Two of these hold a mobile robot's battery to its base plate, one from each side, and carry electronics. Origin on the plate under the pack's centre, z up, in mm; this one stands at +x.

- Pack: 150 (x) × 230 (y) × 200 high, 11.5 kg. Foam needs a 2 mm gap at its sides, ends and top.
- The plate has M4 threads at (88, ±60).
- Motor driver on the outside: 0.26 kg, M3 screws at y ±56, z 137 and 181.
- Circuit board across the pack's rear end: M3 standoffs at x ±60, z 112 and 172.
- A moving wheel carrier begins at x 98. On either side, a 5 mm motor lead dips to plate level at y −15, from x ±88 outward.
- Load: 35 N sideways, from a 10 degree tilt and a hard stop together.
- Damp cleaning nearby. 400 a year.

One bent sheet can do all of this: 2 mm DC01, laser-cut, bent and zinc-plated. The side wall stands at x = 77, which leaves the foam its 2 mm. At the bottom a foot runs out to 96, just inside the wheel carrier. At the top a 22 mm lip reaches over the pack, 2 mm above it. A 26 mm flange at each end stops the pack sliding fore and aft, and stiffens the wall.

The 35 N load is small for this section. Stiffness for the driver and board matters more.

Both end flanges have the board's holes, although only the rear one is used. The part is then symmetrical, and the same piece turned half round serves the other side. Driver and board fix to pressed-in M3 nuts and standoffs in 4.2 mm holes, since nobody can reach behind the wall once the pack is in.

A 48 mm notch in the foot clears the motor lead on either side.

The part in FreeCAD (millimetres):

```python
"""Battery guard. One side of the battery's cage: a foot, a lip over the pack and a flange at each end."""

import math

import FreeCAD as App
import Part
from FreeCAD import Vector

FLOOR_Z = 65
FLOOR_T = 6
FLOOR_TOP = FLOOR_Z + FLOOR_T
BATTERY = (150, 230, 200)
PAD_GAP = 2
CAGE_X = BATTERY[0] / 2 + PAD_GAP
CAGE_Y = BATTERY[1] / 2 + PAD_GAP
SHEET = 2  # brackets, bent on a radius of one thickness
GUARD_FOOT_X, GUARD_FOOT_Y, LEAD_NOTCH = 88, 60, 48
DRIVER_Z, DRIVER_HOLES = 230, [(x, y) for x in (-56, 56) for y in (-22, 22)]
POWER_PCB_Z = 213
POWER_PCB_HOLES = [(x, y) for x in (-60, 60) for y in (-30, 30)]
CLEAR = {3: 3.4, 4: 4.5, 5: 5.5, 6: 6.6}
CLINCH = {3: 4.2, 4: 5.4, 5: 6.4}  # holes for self-clinching nuts and standoffs


def outline(points):
    """A polygon; a third number rounds that corner."""
    corners = [Vector(p[0], p[1], 0) for p in points]
    edges = []
    starts, ends = [], []
    for i, p in enumerate(corners):
        if len(points[i]) > 2:
            r = points[i][2]
            u = (corners[i - 1] - p).normalize()
            v = (corners[(i + 1) % len(corners)] - p).normalize()
            half = u.getAngle(v) / 2
            starts.append(p + u * (r / math.tan(half)))
            ends.append(p + v * (r / math.tan(half)))
        else:
            starts.append(p)
            ends.append(p)
    for i, p in enumerate(corners):
        if len(points[i]) > 2:
            r = points[i][2]
            toward = (starts[i] - p) + (ends[i] - p)
            half = (starts[i] - p).getAngle(ends[i] - p) / 2
            middle = p + toward.normalize() * (r / math.sin(half) - r)
            edges.append(Part.Arc(starts[i], middle, ends[i]).toShape())
        edges.append(Part.LineSegment(ends[i], starts[(i + 1) % len(corners)]).toShape())
    return Part.Face(Part.Wire(edges))


x, y, z = CAGE_X, CAGE_Y, BATTERY[2]
inner, outer = SHEET, 2 * SHEET  # bend radii

# lip, wall and foot
top = z + PAD_GAP
section = outline([
    (x - 22, top), (x, top, inner), (x, 0, outer), (x + 19, 0),
    (x + 19, SHEET), (x + SHEET, SHEET, inner), (x + SHEET, top + SHEET, outer), (x - 22, top + SHEET),
])
section.rotate(Vector(0, 0, 0), Vector(1, 0, 0), 90)
section.translate(Vector(0, GUARD_FOOT_Y + 14, 0))
part = section.extrude(Vector(0, -2 * (GUARD_FOOT_Y + 14), 0))

# wall and end flanges
section = outline([
    (x - 26, y), (x, y, inner), (x, -y, inner), (x - 26, -y),
    (x - 26, -y - SHEET), (x + SHEET, -y - SHEET, outer), (x + SHEET, y + SHEET, outer), (x - 26, y + SHEET),
])
section.translate(Vector(0, 0, 10))
part = part.fuse(section.extrude(Vector(0, 0, z - 16))).removeSplitter()

# room for the motor's lead at full droop
notch = outline([
    (GUARD_FOOT_X, -LEAD_NOTCH / 2, 3), (GUARD_FOOT_X + 20, -LEAD_NOTCH / 2, 3),
    (GUARD_FOOT_X + 20, LEAD_NOTCH / 2, 3), (GUARD_FOOT_X, LEAD_NOTCH / 2, 3),
])
cuts = [notch.extrude(Vector(0, 0, SHEET))]

for side in (1, -1):
    cuts.append(Part.makeCylinder(CLEAR[4] / 2, 6, Vector(GUARD_FOOT_X, side * GUARD_FOOT_Y, -3)))
for u, v in DRIVER_HOLES:
    cuts.append(Part.makeCylinder(CLINCH[3] / 2, 6, Vector(x + SHEET - 3, u, DRIVER_Z - FLOOR_TOP + v), Vector(1, 0, 0)))
for side in (1, -1):
    for u, v in POWER_PCB_HOLES:
        if u > 0:
            cuts.append(Part.makeCylinder(CLINCH[3] / 2, 6, Vector(u, side * y - 3, POWER_PCB_Z - FLOOR_TOP + v), Vector(0, 1, 0)))

result = part.cut(cuts).removeSplitter()
Part.show(result)
```
